The rear of a 22 mm motor sticks out of the side of a prosthetic hand's plastic housing and needs a cover that a clinic can pull off by hand. Datum is the housing's outer face, on the motor's axis. The motor ends 12.5 mm outside it and its solder tags at 14 mm; two 1 mm leads run along it, out to a radius of 12.9 mm. The housing has a 30 mm hole through a 1.6 mm wall, with three spring tongues behind it whose barbs reach in to a radius of 14.6 mm at 6.7 mm depth. Part of the housing curves round the cover at a radius of 16.3 mm. Stay within 20 mm of the face, smooth enough not to wear a glove, for 600 hands a year.

The cover must snap over the barbs many times and slide under a glove. Acetal is tough and slippery enough for both. At 600 a year I turn it from bar: the snap groove and the hollow inside are undercuts that would complicate a mould, but are easy on a lathe.

A 29.8 mm spigot centres it in the hole. Behind that, a groove of 14.55 mm radius clears the barbs, and a shoulder of 14.9 mm at 7.1 mm depth catches behind them by 0.3 mm. The spigot's end tapers, to spread the tongues on the way in.

Outside it is 32 mm across, 0.3 mm clear of the housing's curve, and 17.5 mm tall. The inner floor is at 15.4 mm, 1.4 mm beyond the tags, and the 27.8 mm bore clears the leads by 1 mm. A 4 mm round on the outer corner spares the glove. Inside, a 29 mm recess thins the side wall to 1.5 mm and saves weight.

The model, in FreeCAD:

```python
"""Cap."""

import math
import FreeCAD as App
import Part
from FreeCAD import Vector

HOUSING_STEP = -21.5
HOUSING_WALL = 1.6
CAP_D = 32
CAP_END = -39
CAP_ROUND = 4
CAP_CROWN = 0.6
CAP_DIMPLE_D, CAP_DIMPLE = 3, 0.3
CAP_BORE, CAP_HOLE, CAP_WALL, CAP_RECESS_D, CAP_RECESS = 27.8, 30, 1.5, 29, (1.5, 12.5)
TONGUE_DEPTH = 7.1
BARB = 0.4

CAP_L = HOUSING_STEP - CAP_END
CAP_PILOT, CAP_NECK = CAP_HOLE / 2 - 0.1, CAP_HOLE / 2 - BARB - 0.05
CAP_SPIGOT = [(CAP_D / 2, 0), (CAP_PILOT, 0), (CAP_PILOT, -HOUSING_WALL), (CAP_NECK, -HOUSING_WALL), (CAP_NECK, -TONGUE_DEPTH), (CAP_PILOT, -TONGUE_DEPTH), (CAP_PILOT, -TONGUE_DEPTH - 0.5), (CAP_NECK - 0.1, -TONGUE_DEPTH - 1.5)]
CAP_FLOOR = CAP_L - CAP_CROWN - CAP_WALL


def cap_section():
    """Z points out of the hand, from the housing's step."""
    # the crown's arc is centred on the axis, the round touches it from inside
    crown_r = ((CAP_D / 2) ** 2 + CAP_CROWN ** 2) / (2 * CAP_CROWN)
    crown_centre = Vector(0, 0, CAP_L - crown_r)
    round_x = CAP_D / 2 - CAP_ROUND
    angle = math.acos(round_x / (crown_r - CAP_ROUND))
    round_centre = crown_centre + Vector(round_x, 0, (crown_r - CAP_ROUND) * math.sin(angle))

    def on_arc(centre, radius, a):
        return centre + Vector(radius * math.cos(a), 0, radius * math.sin(a))

    side = Vector(CAP_D / 2, 0, round_centre.z)
    top = Vector(0, 0, CAP_L)
    touch = on_arc(crown_centre, crown_r, angle)

    points = [*CAP_SPIGOT, (CAP_BORE / 2, CAP_SPIGOT[-1][1]), (CAP_BORE / 2, CAP_FLOOR - 1), (CAP_BORE / 2 - 1, CAP_FLOOR), (0, CAP_FLOOR)]
    outline = Part.makePolygon([side, *[Vector(r, 0, z) for r, z in points], top])
    crown = Part.Arc(top, on_arc(crown_centre, crown_r, (math.pi / 2 + angle) / 2), touch).toShape()
    corner = Part.Arc(touch, on_arc(round_centre, CAP_ROUND, angle / 2), side).toShape()
    return Part.Face(Part.Wire([*outline.Edges, crown, corner]))


cap = cap_section().revolve(Vector(0, 0, 0), Vector(0, 0, 1), 360)
recess = Part.makeCylinder(CAP_RECESS_D / 2, CAP_RECESS[1] - CAP_RECESS[0], Vector(0, 0, CAP_RECESS[0]))
dimple = Part.makeCylinder(CAP_DIMPLE_D / 2, 2 * CAP_DIMPLE, Vector(0, 0, CAP_L - CAP_DIMPLE))
cap = cap.cut(recess).cut(dimple)

result = cap
Part.show(result)
```
